We need 1,500 fans a year to cool a closed motor that turns at 3,500 rpm, in either direction. The fan goes on a 20 mm steel shaft end with a flat 8.5 from the axis, against a 24 mm shoulder; a circlip's near face stands 32.1 behind that shoulder. It draws air through a grille 51.8 behind the shoulder and throws it outwards, where a cover of 205 inside diameter turns it forward along the motor. The motor's end shield lies 13 ahead of the shoulder. Surroundings are dusty and damp, with air at up to 40 °C and a warm shaft, and the fan must neither slip nor rattle after years of heating and cooling.

Either direction of rotation means straight radial blades: seven of them, 30 high with their disc, on a disc of 170. That leaves over 17 to the cover for the air to turn forward. The fan is moulded in polypropylene, which doesn't rust, with the disc and the blades' roots both 2.5 thick so that they cool evenly.

The flat drives it. The bore is 0.08 tight, but polypropylene grows more than steel and creeps, so a tight bore alone would loosen when warm. Four slits therefore open the outer part of the hub, and a bought spring band squeezes it shut at any temperature. The blades are cut back in a cone round the hub to make room for band and pliers.

The bore tapers by 0.55° both ways from a waist 12 from the disc's face. The mould's two pins meet there, and the grip is tightest just short of the slits. The hub is 32 long and fills the space up to the circlip.

CAD program (FreeCAD, mm):

```python
"""Fan."""

import math

import FreeCAD as App
import Part
from FreeCAD import Vector

EDGE = 0.5
FAN_D = 170
FAN_W = 30
FAN_T = 2.5
FAN_BLADES = 7
FAN_HUB_T, FAN_HUB_L, FAN_SEAT_D, FAN_FLAT, FAN_GRIP = 2.8, 32, 20, 8.5, 0.08  # tight on round and flat
FAN_SLIT = 2
FAN_SLIT_AT = 12
CLAMP = (25, 12, 0.8)


def fan_seat(wall, z):
    """An outline so far outside the shaft's flatted section."""
    r = FAN_SEAT_D / 2 + wall
    y = FAN_FLAT + wall
    x = math.sqrt(r**2 - y**2)
    start, end = Vector(x, y, z), Vector(-x, y, z)
    arc = Part.Arc(start, Vector(0, -r, z), end)
    return Part.Wire([arc.toShape(), Part.LineSegment(end, start).toShape()])


def blade_outline(inset, z):
    """A blade's section along x, drawn in by inset on every side."""
    x = FAN_D / 4 + 2
    dx = (FAN_D / 2 - 6) / 2 - inset
    dy = FAN_T / 2 - inset
    return Part.makePolygon(
        [
            Vector(x - dx, -dy, z),
            Vector(x + dx, -dy, z),
            Vector(x + dx, dy, z),
            Vector(x - dx, dy, z),
            Vector(x - dx, -dy, z),
        ]
    )


fan = Part.makeCylinder(FAN_D / 2, FAN_T)

# the blades start inside the hub and end 1 short of the rim
draft = math.tan(math.radians(0.75))
blade = Part.makeLoft([blade_outline(0, 0), blade_outline(FAN_W * draft, FAN_W)], True, True)
blades = [
    blade.rotated(Vector(0, 0, 0), Vector(0, 0, 1), 90 + i * 360 / FAN_BLADES)
    for i in range(FAN_BLADES)
]
fan = fan.multiFuse(blades)

# room for the clamp and its pliers
fan = fan.cut(Part.makeCone(CLAMP[0], CLAMP[0] + 8, FAN_W, Vector(0, 0, FAN_SLIT_AT)))

hub_r = FAN_SEAT_D / 2 + FAN_HUB_T
hub = Part.makeCone(hub_r, hub_r - FAN_HUB_L * draft, FAN_HUB_L)
fan = fan.fuse(hub).removeSplitter()

# the foot of the hub and blades, without the rim
inside = FAN_D / 2 - 0.5
foot = App.BoundBox(-inside, -inside, FAN_T - 0.5, inside, inside, FAN_T + 0.5)
fan = fan.makeFillet(0.8, [e for e in fan.Edges if foot.isInside(e.BoundBox)])

seat_growth = FAN_HUB_L * math.tan(math.radians(0.55))
for side in (1, -1):  # the bore is tightest just short of the slits
    bore = Part.makeLoft(
        [
            fan_seat(-FAN_GRIP / 2, FAN_SLIT_AT),
            fan_seat(-FAN_GRIP / 2 + seat_growth, FAN_SLIT_AT + side * FAN_HUB_L),
        ],
        True,
        True,
    )
    fan = fan.cut(bore)

# each slit crosses the whole hub and widens upwards
slit_low = FAN_SLIT_AT + 1
slit_top = slit_low + FAN_HUB_L
slit_growth = FAN_HUB_L * draft
slit_reach = FAN_SEAT_D / 2 + 1.5 * FAN_HUB_T
slit = Part.Face(
    Part.makePolygon(
        [
            Vector(-FAN_SLIT / 2, -slit_reach, slit_low),
            Vector(FAN_SLIT / 2, -slit_reach, slit_low),
            Vector(FAN_SLIT / 2 + slit_growth, -slit_reach, slit_top),
            Vector(-FAN_SLIT / 2 - slit_growth, -slit_reach, slit_top),
            Vector(-FAN_SLIT / 2, -slit_reach, slit_low),
        ]
    )
).extrude(Vector(0, 2 * slit_reach, 0))
for angle in (45, -45):
    fan = fan.cut(slit.rotated(Vector(0, 0, 0), Vector(0, 0, 1), angle))

# clears the shoulder's radius
fan = fan.cut(Part.makeCylinder(FAN_SEAT_D / 2 + EDGE, EDGE))

result = fan
Part.show(result)
```
